Design the hood that closes a stirrer arm from above, over a hot wok, against steam, grease and spray. The datum is the stirrer's axis at the underside of the arm's beam. The beam is 90 mm wide, has a round nose of 45 mm radius and a flat top at 38 mm, and runs rearward. A servo 60 mm wide fills the space up to 90 mm high, from 50 mm behind the axis; its connector stands out to 39.5 mm from the centre plane. At the rear, side plates end on a slope from 213 mm back at beam level to 280 mm back at 92 mm height. Between them the arm's root closes the rear, with its front face 280 mm back and its top at 92 mm. Four M4 screws come up through the beam, 39.5 mm either side, at 75 and 130 mm back. Ingredient boxes tip past the arm, so nothing may stand out beyond the beam's sides. Yearly need: 300.

A round nose under a sloping roof would take several welded pieces in sheet, and 300 a year won't pay for a die-casting tool. Investment casting in A356 gives the shape in one piece.

The wall is 3 mm. The roof is 94 mm high over the servo, which leaves about 1 mm above it, and falls to 56 mm at the nose. The sides lean in by 1.5 degrees as draft. At the connector, about 2 mm remains.

The screws lie close to the walls, so their bosses merge with them. They are tapped 16 mm deep from below, and no screw head shows on top. The sloping rear edge meets the side plates and the root with a narrow seam for sealant. Sealant also goes under the rim before the screws are tightened, since a bare joint on the beam would let steam and grease in. Powder coating protects the outside.

The model, in build123d:

```python
"""Arm cover."""

import math
from functools import cache
from build123d import *

PX = (1, 0, 0)
PY = (0, 1, 0)
PZ = (0, 0, 1)
NZ = (0, 0, -1)
CUT = Mode.SUBTRACT
ARM_R = 45
BEAM_H = 38
BEAM_L = 280
ARM_TOP = 94
COVER_T, COVER_SLANT, COVER_NOSE, COVER_BROW = 3, 210, 56, 46
COVER_SCREWS = [(x, y) for x in (-39.5, 39.5) for y in (75, 130)]


def spot(axis, uv, level):
    """A point from its level along an axis and its two other coordinates, in the order x, y, z."""
    return {"X": (level, *uv), "Y": (uv[0], level, uv[1]), "Z": (*uv, level)}[axis]


def at(point, way=PZ, clock=None):
    """The place whose z runs along way, and whose x along clock."""
    return Location(Plane(point, x_dir=clock or (PY if abs(way[0]) > 0.999 else Vector(PX) - Vector(way) * Vector(way).X), z_dir=way))


def row(way, spots, level):
    """Places on a face that looks along way."""
    return [at(spot("XYZ"[[abs(c) for c in way].index(1)], uv, level), way) for uv in spots]


def outline(corners):
    """A sketch through corners (u, v), or (u, v, radius) where they are rounded."""
    with BuildSketch() as sketch:
        Polygon(*[corner[:2] for corner in corners], align=None)
        for u, v, *radius in corners:
            if radius:
                fillet(sketch.vertices().sort_by_distance((u, v, 0))[0], radius[0])
    return sketch.sketch


def span(size, middle=0):
    return (middle - size / 2, middle + size / 2)


def prism(axis, levels, section, mode=Mode.ADD, place=Location()):
    """Extrudes a sketch, or a list of corners, between two levels along an axis."""
    low, high = sorted(levels)
    plane = {"X": Plane.YZ.offset(low), "Y": Plane.XZ.offset(-low), "Z": Plane.XY.offset(low)}[axis]
    faces = [face.moved(place * plane.location) for face in (outline(section) if isinstance(section, list) else section).faces()]
    extrude(faces, high - low, dir=Plane(place).from_local_coords(spot(axis, (0, 0), 1)) - place.position, mode=mode)


def drilled(places, diameter, depth, point=True, sunk=0):
    """Holes down the z of each place: with a drill's point or flat, and countersunk to a diameter."""
    r = diameter / 2
    mouth = [(r, r - sunk / 2), (sunk / 2, 0)] if sunk else [(r, 0)]
    section = outline([(0, 0), (0, -depth - 0.6 * r * point), (r, -depth), *mouth]).face()
    with Locations(*places):
        add(Solid.revolve(section.moved(Plane.XZ.location), 360, Axis.Z), mode=CUT)


def tapped(places, size, depth):
    drilled(places, size, depth)


def slot(length, width, centre=(0, 0), angle=0):
    with BuildSketch() as sketch:
        with Locations(centre):
            SlotOverall(length, width, rotation=angle)
    return sketch.sketch


@cache
def cover_body(wall):
    """The cover's outside, or with a wall its room: round-nosed and drafted, under a roof that slopes to the nose."""
    r, top, edge = ARM_R - wall, ARM_TOP - wall, 9 - wall
    drop = wall / math.cos(math.atan2(ARM_TOP - COVER_NOSE, COVER_BROW + ARM_R))
    slope = (ARM_TOP - COVER_NOSE) / (COVER_BROW + ARM_R)
    with BuildPart() as body:
        extrude(slot(500 + 2 * r, 2 * r, (0, 250), 90).moved(Pos(0, 0, BEAM_H)), ARM_TOP + 2 - BEAM_H, taper=1.5)
        prism("X", span(100), [(-60, COVER_NOSE - 15 * slope - drop), (COVER_BROW + (drop - wall) / slope, top, 40 - wall), (600, top), (600, 120), (-60, 120)], CUT)
        fillet([e for e in body.edges() if e.bounding_box().min.Z > BEAM_H + 1 and any(abs(f.normal_at(e @ 0.5).Z) < 0.1 for f in body.faces() if e in f.edges())], edge)
    return body.part


COVER_CUT = [(COVER_SLANT - 1, BEAM_H), (BEAM_L - 0.5, ARM_TOP - 1.5), (BEAM_L - 0.5, 150), (600, 150), (600, BEAM_H)]

with BuildPart() as cover:
    add(cover_body(0))
    add(cover_body(COVER_T), mode=CUT)
    with Locations(*row(PZ, COVER_SCREWS, BEAM_H)):
        Cone(4.2, 5.4, ARM_TOP - COVER_T - BEAM_H + 1, align=(Align.CENTER, Align.CENTER, Align.MIN))
    add(cover_body(0), mode=Mode.INTERSECT)
    prism("X", span(100), COVER_CUT, CUT)
    tapped(row(NZ, COVER_SCREWS, BEAM_H), 4, 16)

result = cover.part
```
